Design one sheet of a servo motor's stator core, which has twelve teeth, each with a coil of 38 turns of wire 1.39 mm over the enamel, wound as tightly as possible. The core is 56 mm long. It surrounds a ten-pole rotor 115.6 mm across with 0.7 mm of gap, and is held in a frame of 165 mm bore that is shrunk on by 0.09 mm. Four 4 mm dowels in the frame, on an 80 mm radius at 45, 135, 225 and 315°, enter the core's back from one end; teeth are centred at 15° and every 30° on. A tooth carries an estimated 1.25 mWb at up to 250 Hz. Welds must not touch the frame's bore. We build 6,000 motors a year, with one core each.

A closed ring would leave the winding needle no lane between full coils, so each sheet is a single T-shaped segment and its tooth is wound in the open. Segments also nest in narrow strip. At 250 Hz, 0.5 mm M400-50A keeps the losses moderate. A core takes 12 x 112 sheets, about 8 million a year, and thinner steel would add to them.

The tooth is 14 mm wide: 1.25 mWb / (14 x 56 mm²) is 1.6 T. The back iron carries half the flux and is 6.9 mm deep at the joint, again 1.6 T. The shoe leaves 3° between neighbours, about 3 mm at the bore.

A round tongue of 1.27 mm radius on one side enters a 1.30 mm groove in the next segment and lines up the ring. The keyway in the back is 4.05 mm wide for the dowel and 0.6 mm deeper than it needs, so the stack's weld can lie in its floor. Corners cut back by 0.6 mm form a vee at each joint for the other welds, below the fitted face.

The model, in build123d:

```python
"""Stator lamination, drawn about the core's axis with its tooth along x; in the core it is turned to 15° and every 30° on."""

import math
from build123d import *

PLAY = 0.03  # on the radius, off the tongue
FRAME_GRIP = 0.09
CORE_DRAFT = 2.5
SPIGOT_D = 165
CORE_PIN_D = 4
CORE_PIN_R = 80
LAMINATION_T = 0.5
TEETH = 12
STATOR_BORE_D, TOOTH_W, SHOE_ANGLE, SHOE_TIP, TOOTH_FROM, TOOTH_TO = 117, 14, 13.5, 1.2, 61, 72.5
TONGUE_AT, TONGUE_R = 78.8, 1.3
PIN_PLAY, WELD_ROOM = 0.05, 0.6  # the welds lie sunk, in the floor of each back's keyway and in a vee at each joint


def polar(r, angle):
    return r * math.cos(math.radians(angle)), r * math.sin(math.radians(angle))


def lean(depth, angle=CORE_DRAFT):
    return depth * math.tan(math.radians(angle))


JOINT_ANGLE = 180 / TEETH

outer_r, bore_r = (SPIGOT_D + FRAME_GRIP) / 2, STATOR_BORE_D / 2
back = JOINT_ANGLE - math.degrees(WELD_ROOM / outer_r)
flank = [polar(bore_r, SHOE_ANGLE), polar(bore_r + SHOE_TIP, SHOE_ANGLE), (TOOTH_FROM, TOOTH_W / 2), (TOOTH_TO, TOOTH_W / 2), (TOOTH_TO, lean(TOOTH_TO, JOINT_ANGLE)),
         polar(outer_r - WELD_ROOM, JOINT_ANGLE), polar(outer_r, back)]
with BuildPart() as lamination:
    with BuildSketch():
        with BuildLine():
            Polyline(*flank)
            Polyline(*[(x, -y) for x, y in flank])
            CenterArc((0, 0), bore_r, -SHOE_ANGLE, 2 * SHOE_ANGLE)
            CenterArc((0, 0), outer_r, -back, 2 * back)
        make_face()
        with Locations(polar(TONGUE_AT, JOINT_ANGLE)):
            Circle(TONGUE_R - PLAY)
        with Locations(polar(TONGUE_AT, -JOINT_ANGLE)):
            Circle(TONGUE_R, mode=Mode.SUBTRACT)
        SlotCenterPoint((outer_r, 0), (CORE_PIN_R - WELD_ROOM, 0), CORE_PIN_D + PIN_PLAY, mode=Mode.SUBTRACT)  # keyway
    extrude(amount=LAMINATION_T)

result = lamination.part
```
